- The hollow pivot on one side of a robot's wrist; a small drive shaft runs through it.
- Datum: the wrist centre, measured outward along the pitch axis.
- Wrist housing: 20 H7 bore up to a seat at 23, four M2 threads on a 26 circle, a 31.6 counterbore outside. Grease inside must stay there.
- Fork: a 32 bore holding a 20 x 32 x 7 bearing from 30 to 37. The stub must go in through this bore after the wrist is in the fork.
- Drive shaft: two sealed 6 x 12 x 4 bearings, at 17 to 21 and 33 to 37; their seals keep the grease from leaving through the stub. Its pulley begins at 41.
- Load: 200 N radial on the fork bearing, swinging ±135°.
- Annual need: 1,500.

Everything follows from the way in: the stub passes a 32 mm bore, so its flange is 31 mm. Its four M2 screws are driven through the same bore before the fork bearing goes in.

I turn it from 6061-T6 and anodise it with the fits masked. The load is small: 200 N × 10.5 mm over a tube of 20 by 10 mm is about 3 MPa.

The 19.96 mm pilot carries an O-ring groove ahead of the joint face, so grease does not reach the screws. Outside the 3 mm flange a 21.6 mm shoulder sets the fork bearing at 30. The journal is 20.005 mm, and a circlip groove behind the bearing holds it.

Inside, two 12 mm seats are separated by a 10 mm bore from 21 to 33, whose ends locate the drive shaft's bearings both ways. The stub ends at 39.7, clear of the pulley.

The model, in CadQuery:

```python
"""Wrist stub."""

import cadquery as cq

PLAY = 0.04
PRESS = 0.01
CLEARANCE = {2: 2.4, 3: 3.4, 4: 4.5, 5: 5.5, 8: 9}
THIN_CORD = {"d": 1, "width": 1.3, "depth": 0.75, "at": 1.5}
B6804 = {"bore": 20, "outer": 32, "width": 7}
MR126 = {"bore": 6, "outer": 12, "width": 4}
WRIST_FORK_CHEEK = 30
HAND_SEAT, GEAR_ROOM, GEAR_BACK = 37, 20, 17  # outer end of the fork bearing and of the drive shaft's bearings; the housing's bore; the stub's inner end
STUB_SEAT, STUB_FLANGE, STUB_CIRCLE = 23, (31, 3), 26
CIRCLIP, STUB_END = (19, 24.2, 1.2), 39.7  # DIN 471 20: groove, outside, thickness


def stepped(start, steps, edge, inside=False):
    """Points (radius, z) along turned steps, every outer corner chamfered."""
    way, points = -1 if inside else 1, []
    for k, (diameter, end) in enumerate(steps):
        r, begin = diameter / 2, steps[k - 1][1] if k else start
        proud = [not 0 <= n < len(steps) or way * (diameter - steps[n][0]) > 2 * edge for n in (k - 1, k + 1)]
        points += [(r - way * edge, begin), (r, begin + edge)] if proud[0] else [(r, begin)]
        points += [(r, end - edge), (r - way * edge, end)] if proud[1] else [(r, end)]
    return points


def twin_seats(bearing, start, end):
    """A seat from each end; the shoulder between them takes the thrust both ways."""
    seat = bearing["outer"] - PRESS
    return [(seat, start + bearing["width"]), (bearing["outer"] - 2, end - bearing["width"]), (seat, end)]


def sealed_pilot(bore, cord, shoulder, end):
    """A pilot with an O-ring groove, which enters its bore as far as the shoulder."""
    pilot, middle = bore - PLAY, shoulder - cord["at"]
    return [(pilot, middle - cord["width"] / 2), (bore - 2 * cord["depth"], middle + cord["width"] / 2), (pilot, end)]


CARTRIDGE_BORE = twin_seats(MR126, GEAR_BACK, HAND_SEAT)

top = STUB_SEAT + STUB_FLANGE[1]
outside = [
    *sealed_pilot(GEAR_ROOM, THIN_CORD, STUB_SEAT, STUB_SEAT),
    (STUB_FLANGE[0], top),
    (B6804["bore"] + 1.6, WRIST_FORK_CHEEK),
    (B6804["bore"] + PRESS / 2, HAND_SEAT),
    (CIRCLIP[0], HAND_SEAT + CIRCLIP[2] + 0.1),
    (B6804["bore"] + PRESS / 2, STUB_END),
]
inside = [*CARTRIDGE_BORE[:2], (MR126["outer"] - PRESS, STUB_END)]
edge = 0.15

result = (
    cq.Workplane("XZ")
    .polyline(stepped(GEAR_BACK, outside, edge) + stepped(GEAR_BACK, inside, edge, True)[::-1])
    .close()
    .revolve(360, (0, 0, 0), (0, 1, 0))
    .copyWorkplane(cq.Workplane("XY", origin=(0, 0, top)))
    .polarArray(STUB_CIRCLE / 2, 45, 360, 4)
    .hole(CLEARANCE[2], STUB_FLANGE[1] + 0.5)
)
```
